Please design the nose for our toy panda's face. It sits in a recess in the snout, and children will pick at it, so it must stay on for good.

The datum is the centre of a 2.6 mm hole in the recess floor. The floor is 2 mm thick and open behind. Seen from the front, the recess has corners at ±1.2 across and 5.8 below, ±2.2 and 3.2 below, ±7.6 and 0.3 below, and ±4.5 and 3.4 above. Their radii are 0.6, 2, 1.8 and 3 mm. At the floor the recess is 0.1 mm bigger all round than this outline, and its sides open outward by 1.5°. The snout's surface lies about 3 mm above the floor at the middle. It curves away to both sides and toward the top: it is level with the floor about 5.2 mm out at the hole's height, and about 3.5 mm out at the recess's upper edge. At the outline's rounded upper corners it lies about 0.6 mm behind the floor, and at the outer corners up to 1.8 mm. The face is moulded in ABS. The nose should stand out clearly and be black. Indoor use, 100,000 a year.

The nose has to fill a given recess, stand proud of it and never come off. I mould it in black ABS, which can be cemented.

Its foot follows the recess outline, so the 0.1 mm gap all round is left for fit and cement. A 2.5 mm peg with a tapered tip enters the 2.6 mm hole. It is 3 mm long, so it passes right through the 2 mm floor. The peg only locates; the cement under the foot holds.

The front rises 5.5 mm from the floor, about 2.5 mm above the snout. It goes up in two steps with bevelled edges, which leaves no sharp rim on the front. On each side the snout curves away from the recess floor at the upper and the outer corner: the edge of a flat foot would stand free there by up to 1.8 mm, enough for a fingernail. So the foot is carried down at these corners and between them by up to 1.7 mm, with its underside following the snout, which leaves about 0.1 mm for cement there too. A solid lump this thick would sink as it cools, so two pockets of 2.4 × 2.8 mm run 3.1 mm deep from behind, one on each side of the peg. They are hidden once the nose is in.

The part in FreeCAD (millimetres):

```python
"""Nose. Its front faces -y and z is up; the hole's centre at the recess floor is at (0, -33.5, 291.8)."""

import math
import FreeCAD as App
import Part
from FreeCAD import Vector

DRAFT = math.tan(math.radians(1.5))
PEG_D = 2.6
PEG_PLAY = 0.1


def front(a, s, h=0):
    """The front side of the parting plane: a and s lie in the plane, h is the height along the pull."""
    return Vector(a, -h, s)


def both(half):
    """A symmetric outline from its right half."""
    return [*half, *((-a, s, r) for a, s, r in half[::-1])]


def rect(a0, a1, s0, s1, r):
    return [(a0, s0, r), (a1, s0, r), (a1, s1, r), (a0, s1, r)]


def contour(outline, h, inset=0.0):
    """The closed wire through corners (a, s, radius) at the height h, drawn in by inset."""
    points = [complex(a, s) for a, s, r in outline]
    sense = math.copysign(1, sum((p.conjugate() * q).imag for p, q in zip(points, points[1:] + points[:1])))
    corners = []
    for k, p in enumerate(points):
        before, after = points[k - 1], points[(k + 1) % len(points)]
        u = (p - before) / abs(p - before)
        v = (after - p) / abs(after - p)
        turn = math.atan2((v / u).imag, (v / u).real)
        tip = p + (u + v) / abs(u + v) * 1j * sense * inset / math.cos(turn / 2)
        r = max(outline[k][2] - inset * math.copysign(1, turn * sense), 0.2)
        back = r * abs(math.tan(turn / 2))
        corners.append((tip, u, v, back, math.tan(abs(turn) / 4)))
    room = [0.96 * abs(q[0] - p[0]) / (p[3] + q[3]) for p, q in zip(corners, corners[1:] + corners[:1])]

    arcs = []
    for k, (tip, u, v, back, sag) in enumerate(corners):
        b = back * min(1, room[k], room[k - 1])
        arc = (tip - u * b, tip + (v - u) / abs(v - u) * b * sag, tip + v * b)
        arcs.append([front(p.real, p.imag, h) for p in arc])

    edges = []
    for (p, mid, q), following in zip(arcs, arcs[1:] + arcs[:1]):
        edges.append(Part.Arc(p, mid, q).toShape())
        edges.append(Part.LineSegment(q, following[0]).toShape())
    return Part.Wire(edges)


def pad(outline, *levels):
    """An outline lofted straight through levels (h, inset)."""
    return Part.makeLoft([contour(outline, h, inset) for h, inset in levels], True, True)


def prism(outline, h0, h1):
    """An outline, true to size at h0, extruded with draft to h1."""
    return pad(outline, (h0, 0), (h1, abs(h1 - h0) * DRAFT))


def spun(origin, axis, profile, seam):
    """A profile of (radius, distance along the axis) revolved, closed on the axis."""
    points = [(0, profile[0][1]), *profile, (0, profile[-1][1]), (0, profile[0][1])]
    wire = Part.makePolygon([origin + seam * r + axis * z for r, z in points])
    return Part.Face(wire).revolve(origin, axis, 360)


NOSE = both([(1.2, 286, 0.6), (2.2, 288.6, 2), (7.6, 291.5, 1.8), (4.5, 295.2, 3)])
NOSE_SEAT, NOSE_TIP, NOSE_PEG = 33.5, 39, (0, 291.8)
# Beside the recess floor each flank of the snout is round, about an axis on the nose's other side: radius and height, with 0.1 for cement
SNOUT_AXIS, SNOUT = (3.9, 289.5), [(11.4, NOSE_SEAT - 2.5), (10.25, NOSE_SEAT - 0.9), (9.5, NOSE_SEAT)]
PULL = Vector(0, -1, 0)

nose = pad(NOSE, (NOSE_SEAT - 2, 0.05), (NOSE_SEAT, 0), (NOSE_TIP - 1.8, 0.1), (NOSE_TIP - 1, 0.4))

# The foot is flat on the recess floor, and reaches down to the snout at the corners
left, right = (spun(front(way * SNOUT_AXIS[0], SNOUT_AXIS[1]), PULL, SNOUT, Vector(0, 0, -1)) for way in (1, -1))
nose = nose.cut(left.common(right))

nose = nose.fuse(pad(both([(1.5, 288.6, 1.5), (7, 291.5, 1.6), (4.2, 294.7, 2.6)]),
                     (NOSE_TIP - 1.5, 0), (NOSE_TIP - 0.5, 0.6), (NOSE_TIP, 1.5)))

for way in (1, -1):
    nose = nose.cut(prism(rect(way * 2.2, way * 4.6, 290.4, 293.2, 0.8), NOSE_SEAT - 1, NOSE_TIP - 2.4))

peg_r = (PEG_D - PEG_PLAY) / 2
peg = spun(front(*NOSE_PEG), PULL, [(1, NOSE_SEAT - 3), (peg_r, NOSE_SEAT - 2.6), (peg_r, NOSE_SEAT + 1)], Vector(0.8, 0, 0.6))
nose = nose.fuse(peg).removeSplitter()

result = nose
Part.show(result)
```
